A tall hall cabinet stands on the lower ends of its two side boards, which are raw 16 mm MDF. We need a foot to go under them, two to a side, 80,000 a year. It keeps the board off a floor that gets mopped and lets the cabinet be pushed over tiles or wood without scratching.

Each foot is centred on the board's thickness and must not show beyond its faces. The board has two pilots for 3.5 mm wood screws, 18 mm deep, 12 mm to either side of the foot's centre along the board. There is up to 8 mm of height for the foot. When someone leans on the front of a full cabinet, one foot can carry 300 N.

Polypropylene slides well, doesn't mind water and suits moulding at 80,000 a year. The foot is 56 × 13 × 5 mm. Under a 16 mm board it stays 1.5 mm inside each face.

The sole has about 520 mm² on the floor, so 300 N gives 0.6 MPa. Its edge is rounded to 0.8 mm so that it rides over joints in the floor.

Screw heads would scratch, so their seats lie 1.5 mm below the sole. A 20 mm screw then reaches 16.5 mm into the board, within its pilot.

The back is cored 2.5 mm deep to keep the plastic thin and even. Solid blocks, 10.5 mm long, stay round the screws, so that tightening them presses on plastic that is backed by the board. The outer walls taper by 2° to leave the mould.

The model, in FreeCAD:

```python
"""Glide. Its cored back lies on the side at z = 0; the screw heads are sunk in its sole."""

import math

import FreeCAD as App
import Part
from FreeCAD import Vector

GLIDE_L, GLIDE_W, GLIDE_H = 56, 13, 5
GLIDE_SCREWS, GLIDE_SEAT = (-12, 12), 3.5
DRAFT = 1
ROOT_R = 0.6
SCREW_D = 3.5
SCREW_CLEAR = 3.8


def rounded_rect(length, width, radius, z):
    x, y = length / 2, width / 2
    a, b = x - radius, y - radius
    up = Vector(0, 0, 1)
    return Part.Wire(
        [
            Part.makeLine(Vector(x, -b, z), Vector(x, b, z)),
            Part.makeCircle(radius, Vector(a, b, z), up, 0, 90),
            Part.makeLine(Vector(a, y, z), Vector(-a, y, z)),
            Part.makeCircle(radius, Vector(-a, b, z), up, 90, 180),
            Part.makeLine(Vector(-x, b, z), Vector(-x, -b, z)),
            Part.makeCircle(radius, Vector(-a, -b, z), up, 180, 270),
            Part.makeLine(Vector(-a, -y, z), Vector(a, -y, z)),
            Part.makeCircle(radius, Vector(a, -b, z), up, 270, 360),
        ]
    )


def drafted_block(length, width, radius, height, draft):
    inset = height * math.tan(math.radians(draft))
    bottom = rounded_rect(length, width, radius, 0)
    top = rounded_rect(length - 2 * inset, width - 2 * inset, radius - inset, height)
    return Part.makeLoft([bottom, top], True, True)


glide = drafted_block(GLIDE_L, GLIDE_W, 2, GLIDE_H, 2 * DRAFT)
top_edges = [e for e in glide.Edges if abs(e.CenterOfMass.z - GLIDE_H) < 0.01]
glide = glide.makeFillet(0.8, top_edges)

core = drafted_block(GLIDE_L - 5, GLIDE_W - 5, 1, GLIDE_H / 2, DRAFT)
flare = GLIDE_H / 2 * math.tan(math.radians(DRAFT))
half = 3 * SCREW_D / 2
ribs = []
for x in GLIDE_SCREWS:
    profile = Part.makePolygon(
        [
            Vector(x - half, -GLIDE_W / 2, 0),
            Vector(x + half, -GLIDE_W / 2, 0),
            Vector(x + half + flare, -GLIDE_W / 2, GLIDE_H / 2),
            Vector(x - half - flare, -GLIDE_W / 2, GLIDE_H / 2),
            Vector(x - half, -GLIDE_W / 2, 0),
        ]
    )
    ribs.append(Part.Face(profile).extrude(Vector(0, GLIDE_W, 0)))
pockets = core.cut(ribs)

glide = glide.cut(pockets)
root_edges = [e for e in glide.Edges if abs(e.CenterOfMass.z - GLIDE_H / 2) < 0.1]
glide = glide.makeFillet(ROOT_R, root_edges)

sink = SCREW_D - SCREW_CLEAR / 2
result = glide
for x in GLIDE_SCREWS:
    head = Part.makeCylinder(SCREW_D, GLIDE_H, Vector(x, 0, GLIDE_SEAT))
    countersink = Part.makeCone(
        SCREW_CLEAR / 2, SCREW_D, sink, Vector(x, 0, GLIDE_SEAT - sink)
    )
    hole = Part.makeCylinder(
        SCREW_CLEAR / 2, GLIDE_H, Vector(x, 0, GLIDE_SEAT - GLIDE_H)
    )
    result = result.cut(head).cut(countersink).cut(hole)

Part.show(result)
```
